In a cord-driven prosthetic arm, this part holds the knotted end of a cord and is drawn along a channel by a screw to trim the cord's length. Distances run from the screw head's seat toward the cord.
- Channel: 6.4 x 4.4 mm, from 4.5 to 20.5 mm.
- Screw: M2.5, on the channel's axis, its tip at 10 mm.
- Spring: 3.8 mm outside, round the screw, pressing on the slider's near face.
- That face stands at 6 mm as set and must move 1.5 mm either way.
- Cord: 1.5 mm braided polyethylene on the same axis, with a stopper knot about 4 mm across. It pulls away from the screw with up to 269 N.
- The screw must never touch the knot.
- Sweat and rinsing water reach it.
- 240 are needed a year.

The slider has to take a screw at one end and a knot at the other, in line, inside a 6.4 x 4.4 mm channel. I saw it from 6 x 4 mm flat brass, which taps cleanly and stands water.

The length adds up from the screw. At the tightest setting the tip reaches 5.5 mm into the slider, so the thread is 6 mm deep. Then comes a 4.4 mm cross hole for the knot, then a 2 mm floor with a 1.8 mm hole for the cord: 12.4 mm in all. At the loosest setting 2.5 mm of thread still holds.

The walls beside the knot are 0.8 mm thick. They carry 269 / (2 x 0.8 x 4) = 42 MPa, which brass bears easily. The cord's hole is countersunk at its outer mouth. Its inner edge, on which the knot pulls with up to 269 N, has a 0.3 mm radius, because a sharp edge can cut the braid; abrasive cord drawn through the hole rounds it.

The model, in build123d:

```python
"""Tensioner slider. Z runs from the face where the cord comes in toward the screw, against the brief's distances; as set, Z = 0 lies 18.4 mm from the screw head's seat."""

from build123d import *

SLIDER_W = 6
SLIDER_T = 4
SLIDER_L = 12.4
SLIDER_HOLE, SLIDER_EYE, SLIDER_EYE_AT = 1.8, 4.4, 4.2  # the cord comes in through the hole, and its knot lies within the eye
LEAD_IN = 0.3
KNOT_EDGE_R = 0.3  # rounding of the hole's inner edge, on which the knot pulls
UP = (Align.CENTER, Align.CENTER, Align.MIN)
SIDES = (Location(), Rot(180, 0, 0))  # upright, and turned over to drill from the cord's face

with BuildPart() as slider:
    Box(SLIDER_W, SLIDER_T, SLIDER_L, align=UP)
    with Locations(SIDES[1]):
        CounterSinkHole(SLIDER_HOLE / 2, SLIDER_HOLE / 2 + LEAD_IN, SLIDER_EYE_AT, 90)
    with Locations((0, 0, SLIDER_EYE_AT)):
        Cylinder(SLIDER_EYE / 2, SLIDER_T, rotation=(90, 0, 0), mode=Mode.SUBTRACT)
        Cylinder(2.5 / 2, SLIDER_L, align=UP, mode=Mode.SUBTRACT)
    cord_hole = slider.faces().filter_by(GeomType.CYLINDER).sort_by(SortBy.AREA)[0]
    fillet(cord_hole.edges().sort_by(Axis.Z)[-1], KNOT_EDGE_R)

result = slider.part
```
